A suction head hangs on two 20 mm posts that slide in bushes, so that it can rise when it lands on a sack. Each time the arm lifts, the 40 mm head of each post comes down on its bush, whose flat top face is 30 mm across outside and 21 mm inside, and this part softens the blow. Each post then carries 240 N, up to 400 times an hour. Between post head and bush there are 26 mm for this part and the free travel together, and the travel must be at least 20 mm. Dusty, 0 to 40 °C. 400 a year.

Metal would meet metal 400 times an hour here, so a rubber ring goes between. It may be up to 6 mm thick; I take 4 mm, which leaves 22 mm of travel.

The hole is 20.5 mm, so the ring slides on the post without sticking. Outside it is 38 mm: it covers the whole bush face and stays 1 mm inside the post's head all round. The bush bears on about 350 mm² of it, so 240 N give 0.7 MPa, a mild load for EPDM. It is a plain flat ring, cut from sheet by laser, and needs no mould.

CAD program (build123d, mm):

```python
"""Guide washer."""

from build123d import *

GUIDE_D = 20
GUIDE_HEAD = (40, 6)
GUIDE_WASHER = 4


def guide_washer_blank():
    with BuildSketch() as blank:
        Circle(GUIDE_HEAD[0] / 2 - 1)
        Circle(GUIDE_D / 2 + 0.25, mode=Mode.SUBTRACT)
    return blank.sketch


with BuildPart() as washer:
    extrude(guide_washer_blank(), GUIDE_WASHER)

result = washer.part
```
